This is the only control of a cat toy: a push button that forms the tip of the snout. Measure along the axis from the inside face of the snout's wall, forward positive.

The hole is 11.1 mm across and ends at +5.3. Behind the wall there is room 14 mm across. A fixed stop rib with a 9 mm hole has its face at −2.6; it is two half rings, with a gap of 1.2 mm between them. The button may move 1.2 mm.

It works a switch whose plunger has its tip at −1.4 and gives way by 0.3 mm. Between them goes a coil spring, 3.4 mm outside and 2.4 inside, 6.8 long as fitted. The button must carry and guide that spring, and must never touch the switch itself.

When the toy falls on its nose the button takes 300 N. It gets licked and chewed.

The fall decides the shape: 300 N has to reach the stop rib and not the switch. The button is therefore a cap with a flange at its open end. The flange is 13.4 mm across and 1.4 thick, rests against the snout's wall and lands on the rib after 1.2 mm. It bears on about 72 mm², so 300 / 72 = 4 MPa. The cap's 1.8 mm wall sees about 6 MPa. ABS carries both, and moulding makes flange, cap and stem in one shot, parted on the hidden flange.

The front stands 2.7 mm out of the snout, so 1.5 mm is still proud at the stop. At 10.7 mm the cap has 0.2 mm of play a side at the mouth of its hole.

Inside, a 3.4 mm seat at +5.4 takes the spring. A 2.2 mm stem guides it and ends at +0.1. Fully pressed, the stem is at −1.1, still 0.3 mm short of the plunger's free position.

The model, in CadQuery:

```python
"""Nose button."""

import math
import cadquery as cq

DRAFT = 0.6
SLOPE = math.tan(math.radians(DRAFT))
LENGTH = 120
SNOUT_X = 117.3
ROOM_END_X = 112
LEAD_IN = 0.3
BUTTON_D = 10.7
BUTTON_TRAVEL = 1.2
BUTTON_WALL, BUTTON_FLANGE_D, BUTTON_FLANGE_T, BUTTON_STEM_D, BUTTON_SEAT_X = 1.8, 13.4, 1.4, 2.2, 117.4
BUFFER_D = 3.4
BUFFER_L = 6.8
FLANGE_X = ROOM_END_X
PLUNGER_X = BUTTON_SEAT_X - BUFFER_L


def dome(top, end):
    """The radius and the centre's height of a dome with its top on the axis and its rim through end."""
    drop = top - end[1]
    radius = (end[0] ** 2 + drop**2) / (2 * drop)
    return radius, top - radius


def on_dome(radius, centre, x):
    """The point of a dome's profile at x from the axis."""
    return x, centre + math.sqrt(radius**2 - x**2)


def make_nose_button():
    """Its z points forward along the axis, and the inside face of the snout's wall lies at z = 112."""
    flange, edge, r, inside = FLANGE_X - BUTTON_FLANGE_T, BUTTON_FLANGE_D / 2, BUTTON_D / 2, BUTTON_D / 2 - BUTTON_WALL
    rim, under = (r, SNOUT_X + 0.5), (inside, SNOUT_X - 0.1)
    outer = dome(LENGTH, rim)
    inner = dome(LENGTH - BUTTON_WALL, under)

    # where the drafted buffer post meets the inner dome
    radius, centre = inner
    post_r = BUFFER_D / 2 + (centre - BUTTON_SEAT_X) * SLOPE
    rise = (math.sqrt(radius**2 * (1 + SLOPE**2) - post_r**2) - post_r * SLOPE) / (1 + SLOPE**2)
    root = (post_r + rise * SLOPE, centre + rise)

    # the stem guides the spring, and never reaches the switch
    stem_tip = PLUNGER_X + BUTTON_TRAVEL + LEAD_IN
    stem_root_r = BUTTON_STEM_D / 2 + (BUTTON_SEAT_X - stem_tip) * SLOPE

    return (
        cq.Workplane("XZ")
        .moveTo(0, LENGTH)
        .threePointArc(on_dome(*outer, r / 2), rim)
        .lineTo(r + 0.07, FLANGE_X)
        .lineTo(edge - LEAD_IN, FLANGE_X)
        .lineTo(edge, FLANGE_X - LEAD_IN)
        .lineTo(edge, flange)
        .lineTo(inside + 0.1, flange)
        .lineTo(*under)
        .threePointArc(on_dome(*inner, (inside + root[0]) / 2), root)
        .lineTo(BUFFER_D / 2, BUTTON_SEAT_X)
        .lineTo(stem_root_r, BUTTON_SEAT_X)
        .lineTo(BUTTON_STEM_D / 2, stem_tip)
        .lineTo(0, stem_tip)
        .close()
        .revolve(360, (0, 0, 0), (0, 1, 0))
    )


result = make_nose_button()
```
